- The right half of the pelvic belt on a walking exoskeleton. It stays fixed at the right hip, and swings open at the front to let the wearer in.
- Datum: the middle of the hip axis.
- Fixed end: clamped against a plate whose inner face is 176 mm to the right, on top of another webbing 1.5 mm thick. A 38 mm wide strip holds both with two M5 screws, at height 57 mm, 5 mm ahead of the datum and 15 mm behind it.
- Free end: closes under a strap from the left hip, which ends at the middle. Hook-and-loop tape 80 mm long and 38 mm wide joins them.
- Across the front it lies on a pad whose outer face is 102.5 mm ahead, with its centre 1 mm below the datum.
- Load: 300 N forward on the closed belt. Two a year.

A forward pull of 300 N divides between the hips, so this half carries 150 N. Webbing 38 mm wide and 1.5 mm thick matches the tape. The two screws lie in line along it, so a 5.5 mm hole leaves 32.5 × 1.5 mm, or about 3 MPa.

The fixed end runs 14 mm past the rear screw. From there the strap goes forward and round the right side in a bend of about 82 mm radius, and on the way it comes down by 58 mm to the front line. Straight webbing can't lie flat along a smooth drop: that would curve edgewise to a radius of about 47 mm at both ends of the bend, and its flat pattern would be 96 mm wide, so it couldn't be cut from 38 mm webbing. The part is therefore one straight length with a tapered tuck sewn flat at each end of the bend, and laid toward the bend. Each tuck takes up 16 mm at one edge and nothing at the other, which turns the strap by 23°; its wide end is at the upper edge in front, and at the lower edge by the hip. Between the tucks the strap comes down at an even slope.

At a tuck the strap is three layers thick, or 4.5 mm. The fold lies on the outer face in front, where the pad is behind it, and on the inner face by the hip, where the plate is only 1.5 mm from the strap. There it stays nearly 2 mm clear of the clamping strip. If a tuck's seam took the whole 150 N, it would carry about 4 N per millimetre of its 39 mm, which is little for two rows of strong polyester thread. Beside the hip the slope runs up to 9 mm below the pad's lower edge, so the pad's designer is asked to bring that edge down by 10 mm there.

The free end goes 88 mm past the middle. That gives the 80 mm tape its full length under the left strap, with a few millimetres to spare, and puts 150/(80 × 38) = 0.05 MPa of shear on it. In all the piece is about 370 mm long. The two tucks take up another 16 mm along its middle, so it is cut about 390 mm long, with sealed ends.

The part in CadQuery (millimetres):

```python
"""Belt webbing. Clamped at the right hip. It swings open with its pad, and its free end closes under the belt strap."""

import math
import cadquery as cq

CLEAR = {2.5: 2.9, 3: 3.4, 4: 4.5, 5: 5.5, 6: 6.6}
PLATE_X = 176
SLING_Y, SLING_SCREW_Z, SLING_SCREW_PITCH = 5, 57, 20
SLING_SCREWS = [(SLING_Y + way * SLING_SCREW_PITCH / 2, SLING_SCREW_Z) for way in (-1, 1)]
WEB_T = 1.5
WIDE_WEB = 38
PAD_T = 5
PAD_FRONT = 30
SLING_X = PLATE_X - PAD_T - PAD_T / 2
CLAMP_X = PLATE_X - 2 * WEB_T
BELT_X, BELT_Y = SLING_X - PAD_T - WEB_T, -100
BELT_FACE = BELT_Y - PAD_T / 2 - WEB_T
BELT_R = 70
BELT_FRONT_Z = (-20, 18)
BELT_SIDE_Z = (SLING_SCREW_Z - WIDE_WEB / 2, SLING_SCREW_Z + WIDE_WEB / 2)
BELT_LAP = (0, 88)

BELT_WEB_X, BELT_WEB_Y, BELT_END = CLAMP_X + WEB_T / 2, BELT_FACE + WEB_T / 2, PAD_FRONT - 1
BELT_WEB_R = BELT_R + BELT_WEB_X - BELT_X
# One straight length of webbing: a tuck in the flat at each end of the bend turns it edgewise, and between them it drops at an even slope
BELT_DROP, BELT_BEND = BELT_SIDE_Z[0] - BELT_FRONT_Z[0], BELT_WEB_R * math.pi / 2
BEND_X, BEND_Y = BELT_WEB_R - BELT_WEB_X, BELT_WEB_Y + BELT_WEB_R  # where the bend ends in front, and by the hip
TUCK_TAN = (math.sqrt(BELT_BEND**2 + BELT_DROP * (BELT_DROP + 2 * WIDE_WEB)) - BELT_BEND) / (BELT_DROP + 2 * WIDE_WEB)  # of half the turn
TUCK = WIDE_WEB * TUCK_TAN  # the depth of the fold at its wide end; it takes up twice as much webbing
TUCK_RISE = TUCK * BELT_DROP / (BELT_BEND + TUCK)

(front_low, front_high), (side_low, side_high) = BELT_FRONT_Z, BELT_SIDE_Z


def section(share):
    """The outline of the webbing across the bend, at a share of the way from the front to the hip."""
    angle = share * math.pi / 2
    low = front_low + (side_low - TUCK_RISE - front_low) * share
    high = front_high + TUCK_RISE + (side_high - front_high - TUCK_RISE) * share
    inner, outer = BELT_WEB_R - WEB_T / 2, BELT_WEB_R + WEB_T / 2
    corners = [(inner, low), (outer, low), (outer, high), (inner, high)]
    return cq.Wire.makePolygon(
        [cq.Vector(BEND_X - r * math.sin(angle), BEND_Y - r * math.cos(angle), z) for r, z in corners],
        close=True,
    )


front_plane = cq.Workplane("XZ", origin=(0, BELT_WEB_Y, 0))
side_plane = cq.Workplane("YZ", origin=(-BELT_WEB_X, 0, 0))

front = front_plane.polyline([
    (BELT_LAP[1], front_low),
    (BEND_X, front_low),
    (BEND_X, front_high + TUCK_RISE),
    (BEND_X + TUCK, front_high),
    (BELT_LAP[1], front_high),
]).close().extrude(WEB_T / 2, both=True)

side = side_plane.polyline([
    (BEND_Y, side_low - TUCK_RISE),
    (BEND_Y + TUCK, side_low),
    (BELT_END, side_low),
    (BELT_END, side_high),
    (BEND_Y, side_high),
]).close().extrude(WEB_T / 2, both=True)

bend = cq.Workplane(obj=cq.Solid.makeLoft([section(k / 8) for k in range(9)]))

# The two folded layers of each tuck, drawn from the middle of the strap, and the way they face: outward in front, inward by the hip
front_tuck = (
    front_plane.polyline([(BEND_X + TUCK, front_high), (BEND_X, front_high), (BEND_X, front_low)])
    .close()
    .extrude(2.5 * WEB_T)
)
side_tuck = (
    side_plane.polyline([(BEND_Y + TUCK, side_low), (BEND_Y, side_low), (BEND_Y, side_high)])
    .close()
    .extrude(2.5 * WEB_T)
)

# Where the screws of the sling clamps enter the hip plate, looking inward
sling_holes = (
    cq.Workplane("YZ", origin=(-PLATE_X, 0, 0))
    .pushPoints(SLING_SCREWS)
    .circle(CLEAR[5] / 2)
    .extrude(3 * WEB_T)
)

result = front.union(bend).union(side).union(front_tuck).union(side_tuck).cut(sling_holes)
```
